The tail of our drone plugs onto two booms. On each, a carbon tube with a bore of 19 mm slides into the boom's tube, and one upright M4 bolt goes through both. When the crew tightens it, to about 1 kN, the thin tubes must not be crushed. Design what goes inside the inner tube to prevent that.

The bolt crosses the tube's axis at right angles. A servo lead 4 mm thick runs along the same tube and has to get past the bolt, on the left in one boom and on the right in the other. It is threaded before its plug is fitted. There are 40 mm of free tube on either side of the bolt. The piece stays there for good. Water may reach it. 120 a year.

A plug that fills the bore supports the tube all round, where a plain sleeve on the bolt would bear on two small spots. I print it solid in ASA: 18.76 mm across, which leaves 0.12 mm for glue, and 20 mm long.

A 4.4 mm hole crosses it for the bolt. Two ways of 4.6 mm run lengthwise, 5.7 mm either side of the axis, so the lead passes left or right and one piece suits both booms. That leaves 1.2 mm between each way and the bolt hole, and 1.4 mm outside.

On the plane through both ways, 176 mm2 of plastic remains. At 1 kN that is 5.7 MPa, low for ASA. The piece is printed standing on its end, so the lengthwise ways need no support and the bolt squeezes along the layers, not across them.

The model, in CadQuery:

```python
"""Tail filler."""

import cadquery as cq

BOND = 0.12
TAIL_TUBE_BORE = 19
FILLER_L, FILLER_WAY = 20, 5.7


def make_tail_filler():
    """Keeps the tail bolt from crushing the tubes; the servo's lead passes beside it. x across, y up."""
    filler = (
        cq.Workplane("XY")
        .circle(TAIL_TUBE_BORE / 2 - BOND)
        .extrude(FILLER_L / 2, both=True)
        .faces(">Z")
        .workplane(origin=(0, 0, 0))
        .pushPoints([(-FILLER_WAY, 0), (FILLER_WAY, 0)])
        .hole(2 * 2.3)
    )
    bolt = cq.Workplane("XZ").circle(4.4 / 2).extrude(20, both=True)
    return filler.cut(bolt)


result = make_tail_filler()
```
